Where a glider's right wing plugs onto its pod, one part must pass the wing's bending into the pod and keep the wing from sliding off. Measured aft from the nose, out from the centre and up from the belly, two 4 mm prongs lie at x 162.6 and 171, z 67.3, and end at y 48.5; the root face is at y 26. Two carbon strips, 1 x 3 mm on edge, lie flush with the wing's skins, at z 60.2 and 72.6 at the root, starting at x 166.2, swept back 3 degrees and rising 4. A vertical M3 screw at x 155.5, y 0 holds both wings in a slot 7.6 wide and 3.8 high about z 67.3; this half may use its lower part. A connector of 7.8 x 2.6 mm sits at x 182, z 67.3, with its 1.4 mm screw at x 175.9. The root moment is 1.18 N m. The wing is fitted by hand, often; 10,000 a year.

The part joins three directions: prongs along y, strips that sweep and rise, and a screw at the centre. One moulding in glass-filled nylon holds them true to each other. The blade stands up to 12.4 mm high, and without draft it would drag in the mould. Its sides and those of its slots therefore lean 0.5 degrees from the parting line, which takes about 0.06 mm off a side at most and makes the slots up to 1.23 mm wide; epoxy fills them round the 1 mm strips. The prongs' bores stay parallel, on polished core pins. The blade's two pads, which reach the skins, stand 1 mm proud. Square ends would tilt 4 degrees with the wing, and some would overhang by 0.07 mm and catch. These and the blade's outer end therefore lean at least the same 0.5 degrees. The blade's inner end stays upright, as the slide that carries the core pins forms it.

A blade 3.2 mm wide at the parting line runs along the strips to y 66, slotted for both. The moment puts 1,180 / 9.4 = 126 N into each strip, which about 220 mm² of epoxy takes at 0.6 MPa. Two bores of 4.1 mm, 23.5 deep with a small lead-in cone, take the prongs. The prongs fill 22.5 mm of that depth, over which the bearing pressure stays under 2 MPa.

A tongue 7.2 wide and 1.6 thick reaches 4.2 mm past the centre, with a 3.4 mm hole for the screw. It fills the lower half of the slot, and its end is bevelled so that the other wing's tongue rides over it. A sleeve with 1 mm walls holds the connector beside the prongs, so the prongs align its pins.

The model, in build123d:

```python
"""Right root fitting. Leads the spars' load into the prongs, and holds the servo's plug; its tongue reaches to the wing screw."""

import functools
import math
from build123d import *

SPAN = 877
RIGHT, LEFT = 1, -1
ADD, CUT, KEEP = Mode.ADD, Mode.SUBTRACT, Mode.INTERSECT
ON_BASE = (Align.CENTER, Align.CENTER, Align.MIN)
FAR = 40  # a y that lies outside the pod
PLAY = 0.1  # a side, where one moulding slides into another
GLUE = 0.05  # a side, in a glued seat, round the connector, and in the bores that slide on the prongs
DRAFT, DRAFT_H = 0.5, 10  # degrees a side from the parting plane at JOINER_Z, drawn so far above and below it
LEAN = DRAFT_H * math.tan(math.radians(DRAFT))
ROOT_Y, ROOT_Z, DIHEDRAL = 26, 62.5, 4
TIP_Y = ROOT_Y + (SPAN / 2 - ROOT_Y) / math.cos(math.radians(DIHEDRAL))
ROOT_LE, ROOT_TE = 122.5, 283.5
WING_PLAN = [  # y, leading edge, trailing edge
    (ROOT_Y - 3, ROOT_LE, ROOT_TE), (55, 122.8, 283.5), (90, 123.7, 283.3), (130, 125.8, 283), (170, 129.2, 282.4), (210, 133.7, 281.6),
    (250, 139.5, 280.3), (290, 147.2, 278.5), (330, 157.8, 276.2), (365, 169.5, 273.6), (392, 180.6, 271), (411, 189.8, 268.4),
    (423, 197.5, 266.2), (431, 205.6, 264.2), (436, 214.5, 262.5), (438.5, 222.5, 261.5), (TIP_Y, 229, 261)]
WING_FOIL = [  # per cent of the chord: station, upper side, lower side
    (1, 1.3, -0.95), (4, 2.65, -1.4), (10, 4.15, -1.5), (20, 5.6, -1.3), (30, 6.15, -1.1), (45, 5.9, -0.6), (60, 4.8, -0.1), (76, 3.1, 0.25), (88, 1.65, 0.25)]
EDGE_T, EDGE_ROUND, TIP_BLUNT = 3, 0.85, 0.9  # the wing is moulded of foam beads, and its edges are as thick as these need to fill them
SPAR_X, SPAR_SWEEP, SPAR_END, SPAR_T, SPAR_H = 166.2, 3, 329, 1, 3
PRONG_X = (162.6, 171)
PRONG_D = 4
JOINER_Z = 67.3
EYE_D = 6.2
FITTING_END = 49.5
CLAMP_Y, CLAMP_L, CLAMP_W = (29.2, 45.5), 6.4, 3.2
BLADE_END, BLADE_SUNK = 66, 1  # the fitting holds each spar strip on 220 mm2 of epoxy: 0.6 MPa at full lift and 50 km/h
SCREW_X, TONGUE_W, TONGUE_T, TONGUE_TIP, TONGUE_END = 155.5, 7.2, 1.6, 4.2, 38
TONGUE_Z = {RIGHT: (JOINER_Z - PLAY - TONGUE_T, JOINER_Z - PLAY), LEFT: (JOINER_Z + PLAY, JOINER_Z + PLAY + TONGUE_T)}
BOSS_Z = (61, 73)
M3_CLEAR = 3.4
PITCH = 2.54
PLUG_T = 2.6
LINK_X = 182
LINK_W = 3 * PITCH + 0.2
LINK_SOCKET_L = 8.5
LINK_WALL = 1
LINK_LUG = dict(screw=6.1, reach=7.8, y=(1.4, 2.6), height=PLUG_T, pilot=1.1)  # from the plug's middle and from the root face
SLEEVE_W, SLEEVE_H = (size + 2 * GLUE + 2 * LINK_WALL for size in (LINK_W, PLUG_T))


def wing_place(side):
    return Pos(0, side * ROOT_Y, ROOT_Z) * Rot(side * DIHEDRAL, 0, 0) * Pos(0, -side * ROOT_Y, 0)


def about(middle, size):
    return middle - size / 2, middle + size / 2


def block(x, y, z, mode=ADD):
    """A box between two x, two y and two z."""
    spans = [sorted(s) for s in (x, y, z)]
    with Locations(tuple(s[0] for s in spans)):
        return Box(*(s[1] - s[0] for s in spans), align=(Align.MIN,) * 3, mode=mode)


def rod(start, end, d, mode=ADD):
    run = Vector(end) - Vector(start)
    with Locations(Plane(origin=start, z_dir=run)):
        return Cylinder(d / 2, run.length, align=ON_BASE, mode=mode)


def outline(points, radius=0):
    """A face on z = 0 through points; radius rounds all corners, or each by its own."""
    face = Face(Wire.make_polygon(points))
    for point, r in zip(points, radius if isinstance(radius, tuple) else [radius] * len(points)):
        if r:
            face = face.fillet_2d(r, [face.vertices().sort_by_distance(point)[0]])
    return face if face.normal_at().Z > 0 else -face


def plan_prism(points, z, radius=0, draft=0, mode=ADD):
    """A plan view (x, y) drawn from z[0] to z[1], narrowing by the draft."""
    face = Pos(0, 0, z[0]) * outline(points, radius)
    return extrude(face if z[1] > z[0] else -face, abs(z[1] - z[0]), taper=draft, mode=mode)


def eyes(y, d, web, z=JOINER_Z):
    """A round along y about each prong, and the web between them."""
    for x in PRONG_X:
        rod((x, y[0], z), (x, y[1], z), d)
    block(PRONG_X, y, about(z, web))


def only(part):
    """The one solid that a builder holds."""
    (solid,) = part.solids()
    return solid


def foil_section(upper, lower, place):
    """An aerofoil through (x, height) points that run from behind its nose to its trailing edge, which is rounded; lower begins at the nose."""
    tail, r = upper[-1]
    profile = [(tail - EDGE_ROUND * r, r), *upper[-2::-1], *lower[:-1], (tail - EDGE_ROUND * r, -r)]
    stations = [math.sqrt(max(x - lower[0][0], 0) / (profile[0][0] - lower[0][0])) for x, _ in profile]
    knots = [1 - s if k < len(upper) else 1 + s for k, s in enumerate(stations)]
    points = [place(*p) for p in profile]
    edge = Edge.make_bezier(points[-1], *(place(tail + EDGE_ROUND * r / 3, h) for h in (-0.8 * r, 0.8 * r)), points[0])
    return Wire([Edge.make_spline(points, parameters=knots), edge])


def wing_section(y, nose, tail):
    chord = tail - nose
    rows = [*WING_FOIL, (100, 0, 0)]
    blunt = TIP_BLUNT * (1 - chord / (ROOT_TE - ROOT_LE))
    extra = [EDGE_T / 2 * f / 100 + blunt * min(1, math.sqrt(f / 4)) * (1 - f / 100) for f, _, _ in rows]
    upper = [(nose + chord * f / 100, chord * up / 100 + more) for (f, up, _), more in zip(rows, extra)]
    lower = [(nose + chord * f / 100, chord * down / 100 - more) for (f, _, down), more in zip(rows, extra)]
    return foil_section(upper, [(nose, 0), *lower], lambda x, h: Vector(x, y, h))


def skin_heights(skin, x, y):
    """Where a skin's underside and top lie over a point of the plan."""
    heights = [p.Z for p, _ in skin.faces().sort_by(SortBy.AREA)[-1].find_intersection_points(Axis((x, y, 0), (0, 0, 1)))]
    return min(heights), max(heights)


@functools.cache
def wing_skin():
    return Solid.make_loft([wing_section(*row) for row in WING_PLAN])


def handed(shape, side):
    return shape if side == RIGHT else shape.mirror(Plane.XZ)


def prong_bores(y, clear, z=JOINER_Z):
    return [Solid.make_cylinder(PRONG_D / 2 + clear, y[1] - y[0], Plane(origin=(x, y[0], z), z_dir=(0, 1, 0))) for x in PRONG_X]


def spar_plane(side=RIGHT):
    """x runs out along the spar, y up."""
    out = Vector(math.sin(math.radians(SPAR_SWEEP)), side * math.cos(math.radians(SPAR_SWEEP)), 0)
    return Plane(origin=(SPAR_X, side * ROOT_Y, 0), x_dir=out, z_dir=out.cross(Vector(0, 0, 1)))


@functools.cache
def spar_face(upper, depth=(0, SPAR_H)):
    """The side of a spar strip's first 45 mm, which follows the skin at these depths under it."""
    length = (SPAR_END - ROOT_Y) / math.cos(math.radians(SPAR_SWEEP))
    stations = [-2, length / 2, length]
    spots = [spar_plane().from_local_coords((u, 0, 0)) for u in stations]
    skin = [skin_heights(wing_skin(), p.X, p.Y)[upper] for p in spots]
    a, b = ([Vector(u, z + (-d if upper else d)) for u, z in zip(stations, skin)] for d in depth)
    edges = [Edge.make_three_point_arc(*points) if upper else Edge.make_line(points[0], points[2]) for points in (a, b)]
    low, high = edges[::-1] if upper else edges
    return outline([low @ 0, low @ 0.15, high @ 0.15, high @ 0])  # straight: over this length the arc strays from it by 0.03 at most


@functools.cache
def spar_slots():
    width = 2 * SPAR_T  # to spare: drafted_bar trims it
    return [spar_plane().offset(-width / 2) * Solid.extrude(spar_face(upper, (-3, SPAR_H)), (0, 0, width)) for upper in (True, False)]


def spar_blade(clear=0):
    """The rib of a root fitting that holds both spar strips: sunk in the foam, but for two pads that reach from skin to skin."""
    def edge(y, upper, depth):
        at = spar_plane().from_local_coords((y - ROOT_Y, 0, 0))
        return y - ROOT_Y, skin_heights(wing_skin(), at.X, at.Y)[upper] + (-depth if upper else depth)

    sunk, flush = BLADE_SUNK - clear, -40 * clear
    inner, outer = (about(y, CLAMP_L + 20 * clear) for y in CLAMP_Y)
    lean = BLADE_SUNK * math.tan(math.radians(DIHEDRAL + DRAFT))  # the pads' ends tilt with the wing, and must still leave the mould
    steps = [(inner[0] - 1, flush), (inner[1] - lean, flush), (inner[1], sunk), (outer[0], sunk), (outer[0] + lean, flush), (outer[1] - lean, flush), (outer[1], sunk), (BLADE_END + 1, sunk)]
    face = outline([edge(y, False, depth) for y, depth in steps] + [edge(y, True, depth) for y, depth in steps[::-1]])
    return spar_plane().offset(-CLAMP_W) * Solid.extrude(face, (0, 0, 2 * CLAMP_W))  # to spare: drafted_bar trims it


def drafted_bar(width, lean):
    """A bar along the spars, so wide at the parting plane, whose sides lean in above and below it, or out if lean is negative."""
    half, far = width / 2, width / 2 - lean
    across = Plane(origin=(SPAR_X, ROOT_Y, JOINER_Z), x_dir=spar_plane().z_dir, z_dir=spar_plane().x_dir)
    section = [(-far, -DRAFT_H), (far, -DRAFT_H), (half, 0), (far, DRAFT_H), (-far, DRAFT_H), (-half, 0)]
    return across.offset(-5) * Solid.extrude(outline(section), (0, 0, BLADE_END - ROOT_Y + 10))


@functools.cache
def fitting_cores():
    """What a root fitting leaves free along y: the prongs' sockets with their lead-in, the plug's sleeve, and the recess and pilot hole of its screw."""
    screw = LINK_X - LINK_LUG["screw"]
    with BuildPart() as cores:
        block((PRONG_X[0] - PRONG_D / 2 - 0.5, LINK_X + SLEEVE_W / 2), (-FAR, ROOT_Y), about(JOINER_Z, EYE_D))
        add(prong_bores((ROOT_Y, FITTING_END), GLUE))
        for x in PRONG_X:
            add(Solid.make_cone(PRONG_D / 2 + 0.45, PRONG_D / 2, 0.45, Plane(origin=(x, ROOT_Y, JOINER_Z), z_dir=(0, 1, 0))))
        block(about(LINK_X, LINK_W + 2 * GLUE), (ROOT_Y, ROOT_Y + LINK_SOCKET_L), about(JOINER_Z, PLUG_T + 2 * GLUE))
        block((LINK_X - LINK_LUG["reach"] - GLUE, LINK_X - LINK_W / 2), (ROOT_Y, ROOT_Y + LINK_LUG["y"][1]), about(JOINER_Z, EYE_D))
        rod((screw, ROOT_Y, JOINER_Z), (screw, ROOT_Y + LINK_SOCKET_L - 1.5, JOINER_Z), LINK_LUG["pilot"])
    return only(cores)


side = RIGHT

with BuildPart() as fitting:
    add(wing_place(RIGHT) * spar_blade() & drafted_bar(CLAMP_W, LEAN))
    low, high = JOINER_Z - DRAFT_H, JOINER_Z + DRAFT_H
    ends = [(ROOT_Y, low), (BLADE_END - LEAN, low), (BLADE_END, JOINER_Z), (BLADE_END - LEAN, high), (ROOT_Y, high)]
    extrude(Plane.YZ.offset(100) * outline(ends), 200, mode=KEEP)  # upright at the root, where a slide forms it
    eyes((ROOT_Y, FITTING_END), EYE_D, PRONG_D)
    block((PRONG_X[1], LINK_X + SLEEVE_W / 2), (ROOT_Y, ROOT_Y + LINK_SOCKET_L), about(JOINER_Z, SLEEVE_H))
    for slot in spar_slots():
        add(wing_place(RIGHT) * slot & drafted_bar(SPAR_T + 2 * GLUE, -LEAN), mode=CUT)
    front, rear = about(SCREW_X, TONGUE_W)
    plan = [(front, -TONGUE_TIP), (rear, -TONGUE_TIP), (rear, ROOT_Y), (PRONG_X[0], ROOT_Y), (PRONG_X[0], TONGUE_END), (front, TONGUE_END)]
    plan_prism(plan, TONGUE_Z[side], (3, 3, 0, 0, 0, 2))
    for z, way in zip(TONGUE_Z[side], (1, -1)):  # lead-in, so that one tongue rides over the other
        wedge = [(-TONGUE_TIP - 1, z + 0.8 * way), (-TONGUE_TIP + 2, z - 0.4 * way), (-TONGUE_TIP - 1, z - 0.4 * way)]
        extrude(Plane.YZ.offset(SCREW_X) * outline(wedge), TONGUE_W, both=True, mode=CUT)
    rod((SCREW_X, 0, BOSS_Z[0]), (SCREW_X, 0, BOSS_Z[1]), M3_CLEAR, CUT)
    add(fitting_cores(), mode=CUT)

result = handed(only(fitting), side)
```
